- This part joins a robot's forearm tube to the output of the reducer that rolls the forearm.
- Zero is the reducer's output face; distances run toward the wrist.
- Output: 97 across, standing 4 proud of the fixed reducer housing, with twelve M5 threads on a 72 circle.
- The reducer's hollow input shaft, 44 across, turns faster and stands 1 mm out of the output.
- Forearm tube: its end lies at 13, with a spigot of 114.9 diameter and 30.5 long, then 117 outside. The same twelve screws pass its inner flange.
- A plastic cable liner, 34 outside, is pushed in from the tube's side. Its flange rests at 13 and its barb catches at 2.
- The fixed elbow housing ends at 0 and is 157 across.
- Loads: 560 N·m bending, 260 N·m torque at an emergency stop.
- The joint's zero position must be gaugeable from outside.
- 300 a year.

Everything here is round and concentric, so I turn it from 6061-T6 bar and then drill it.

The core is a disc clamped between output and tube, 13 mm thick at the screws. Bending loads the worst screw with 4 × 560 / (12 × 0.072) = 2.6 kN, well under the 9 kN or so that an M5 of class 12.9 clamps with. Friction holds 12 × 9,000 × 0.15 × 0.036 = 580 N·m against 260.

At the back, a rim 3 mm deep fits over the 97 mm output and centres the part. It stays 1 mm off the fixed housing. A relief 46 mm across and 2 mm deep clears the fast shaft.

In front, a 115 mm bore takes the tube's spigot. Its outside falls from 152 to 136 mm, which leads from the elbow to the slimmer tube. The large end stands 2 mm off the elbow.

The 34 mm centre hole is 11 mm long, so the liner's barb snaps behind it. A 4 mm dowel hole clocks the tube, and another in the collar's outside takes the zero gauge.

The model, in build123d:

```python
"""Forearm collar. The reducer's output face, the brief's zero, lies at z = 185 here; z runs toward the wrist."""

import math
from collections import namedtuple
from build123d import *

LEAD = 0.8
Wave = namedtuple("Wave", "od flange circle screw body depth top length bore shaft out out_circle out_count out_screw hub hub_circle hub_screw proud")
SW4 = Wave(147, 11, 132, 5, 115, 32.5, 25, 65.5, 36, 44, 97, 72, 12, 5, 54, 45, 4, 4)  # size 32
J4_Z = 160
COLLAR_Z, COLLAR_R = (187, 228), (76, 68)
FORE_SPIGOT = 115
COLLAR_FLOOR = 198
TUBE_PIN = (4, 12)
GUARD4 = (30, 34, 130, 11.2)
PITCH = {3: 0.5, 4: 0.7, 5: 0.8, 6: 1, 8: 1.25, 10: 1.5, 12: 1.75, 16: 2}
CLEAR = {3: 3.4, 4: 4.5, 5: 5.5, 6: 6.6, 8: 9, 10: 11, 12: 13.5}
POINT, TWIST_POINT = math.tan(math.radians(20)), math.tan(math.radians(31))  # of a 140 and of a 118 degree drill


def polar(r, angle, centre=(0, 0)):
    return centre[0] + r * math.cos(math.radians(angle)), centre[1] + r * math.sin(math.radians(angle))


def ring(circle, count, start=0, centre=(0, 0)):
    """Points on a bolt circle."""
    return [polar(circle / 2, start + 360 * k / count, centre) for k in range(count)]


def rounded(points):
    """Corners (u, v) or (u, v, radius) of a closed outline as (arc start, arc middle, arc end, centre); a sharp corner has no centre."""
    out = []
    for before, corner, after in zip([points[-1], *points], points, [*points[1:], points[0]]):
        p = complex(*corner[:2])
        if len(corner) < 3 or not corner[2]:
            out.append((p, p, p, None))
            continue
        a, b = (complex(*q[:2]) - p for q in (before, after))
        a, b = a / abs(a), b / abs(b)
        half, way = math.acos((a * b.conjugate()).real) / 2, (a + b) / abs(a + b)
        centre = p + way * corner[2] / math.sin(half)
        out.append((p + a * corner[2] / math.tan(half), centre - way * corner[2], p + b * corner[2] / math.tan(half), centre))
    return out


def outline(points, plane=Plane.XY):
    """A sketch from its corners."""
    corners, edges = rounded(points), []
    spot = lambda c: plane.from_local_coords((c.real, c.imag))
    for (start, middle, end, centre), following in zip(corners, [*corners[1:], corners[0]]):
        if centre is not None:
            edges.append(Edge.make_three_point_arc(spot(start), spot(middle), spot(end)))
        if abs(following[0] - end) > 1e-6:
            edges.append(Edge.make_line(spot(end), spot(following[0])))
    face = Face(Wire(edges))
    return face if face.normal_at().dot(plane.z_dir) > 0 else -face


def level(z, x=0, y=0):
    return Plane((x, y, z), (1, 0, 0), (0, 0, 1))


def spin(points, origin=(0, 0, 0), axis=(0, 0, 1), mode=Mode.ADD):
    """Revolves a half section (radius, height) about an axis."""
    axis = Vector(axis)
    radial = Vector(0, 0, 1) if axis.Y or axis.X else Vector(1, 0, 0)
    return revolve(outline(points, Plane(origin, radial, radial.cross(axis))), Axis(origin, axis), mode=mode)


class Holes(namedtuple("Holes", "plane points d depth kind through head pitch point spare", defaults=("drill", False, None, None, POINT, 3))):
    """Like holes that start on a plane and run along its z by depth, or against it.
    kind: drill, tap, ream, sink (countersunk to the diameter in head) or seat (a flat-bottomed bore with a lead-in); head: a counterbore's diameter and depth;
    spare: pitches that are drilled under a blind thread."""

    @property
    def lead(self):
        return self.pitch or PITCH[self.d]

    @property
    def drilled(self):
        """Depth of the drill's full diameter."""
        return abs(self.depth) + (0 if self.through else self.spare * self.lead if self.kind == "tap" else 2 if self.kind == "ream" else 0)

    @property
    def core(self):
        """Diameter of the drill."""
        if self.kind == "ream":
            return round(self.d - 0.2, 1) if self.d < 13 else round(self.d) - 0.5
        return round(self.d - self.lead + 0.001, 1) if self.kind == "tap" else self.d

    def mouths(self, sunk=0):
        """A place at each hole, its z pointing out of the metal."""
        way = math.copysign(1, self.depth)
        return [Plane(self.plane.from_local_coords((*p, way * sunk)), self.plane.x_dir, self.plane.z_dir * -way).location for p in self.points]

    def section(self):
        r, deep, core = self.d / 2, abs(self.depth), self.core / 2
        if self.kind == "seat":
            return [(0, 0.5), (r + LEAD + 0.5, 0.5), (r, -LEAD), (r, -deep), (0, -deep)]
        if self.kind == "sink":
            top = [(0, 3), (self.head / 2 + 3, 3), (r, r - self.head / 2)]
        else:
            top = [(0, 3), (self.head[0] / 2, 3), (self.head[0] / 2, -self.head[1]), (r, -self.head[1])] if self.head else [(0, 0.5), (r, 0.5)]
        if self.through:
            return [*top, (r, -deep), (0, -deep)]
        return [*top, (r, -deep), *([(core, -deep), (core, -self.drilled)] if core < r else []), (0, -self.drilled - core * self.point)]


def drill(*groups):
    for holes in groups:
        tool = Solid.revolve(outline(holes.section(), Plane.XZ), 360, Axis.Z)
        add([mouth * tool for mouth in holes.mouths()], mode=Mode.SUBTRACT)


def on_face(origin, out):
    return Plane(origin, z_dir=out)


def zero_hole(at, out):
    """One of a pair across a joint; a gauge with two pins enters both when the axis stands at zero"""
    return Holes(on_face(Vector(at) + out, out), [(0, 0)], 4, -4, point=TWIST_POINT)


def output_dowel(unit):
    return [polar(unit.out_circle / 2, 180 / unit.out_count)]


Y = (0, 1, 0)
COLLAR_HOLES = Holes(level(COLLAR_FLOOR), ring(SW4.out_circle, SW4.out_count), CLEAR[5], -14, through=True)
COLLAR_PIN = Holes(level(COLLAR_FLOOR), output_dowel(SW4), TUBE_PIN[0], -TUBE_PIN[1] / 2, "ream")
J4_COLLAR_ZERO = zero_hole((0, COLLAR_R[0] - 1.5, COLLAR_Z[0] + 7), Y)
J4_OUT = J4_Z + SW4.top
COLLAR_REAR = J4_OUT - SW4.proud + 1
COLLAR_OUTSIDE = [(56, COLLAR_REAR), (56, COLLAR_Z[0]), (COLLAR_R[0], COLLAR_Z[0]), (COLLAR_R[1], COLLAR_Z[1], 4)]
COLLAR_FRONT_BORE = [(FORE_SPIGOT / 2 + LEAD, COLLAR_Z[1]), (FORE_SPIGOT / 2, COLLAR_Z[1] - LEAD), (FORE_SPIGOT / 2, COLLAR_FLOOR),
    (GUARD4[1] / 2 + LEAD, COLLAR_FLOOR), (GUARD4[1] / 2, COLLAR_FLOOR - LEAD)]
COLLAR_REAR_BORE = [(GUARD4[1] / 2, J4_OUT + 2), (SW4.shaft / 2 + 1, J4_OUT + 2), (SW4.shaft / 2 + 1, J4_OUT), (SW4.out / 2, J4_OUT),
    (SW4.out / 2, COLLAR_REAR + LEAD), (SW4.out / 2 + LEAD, COLLAR_REAR)]

with BuildPart() as collar:
    spin(COLLAR_OUTSIDE + COLLAR_FRONT_BORE + COLLAR_REAR_BORE)
    drill(COLLAR_HOLES, COLLAR_PIN, J4_COLLAR_ZERO)

result = collar.part
```
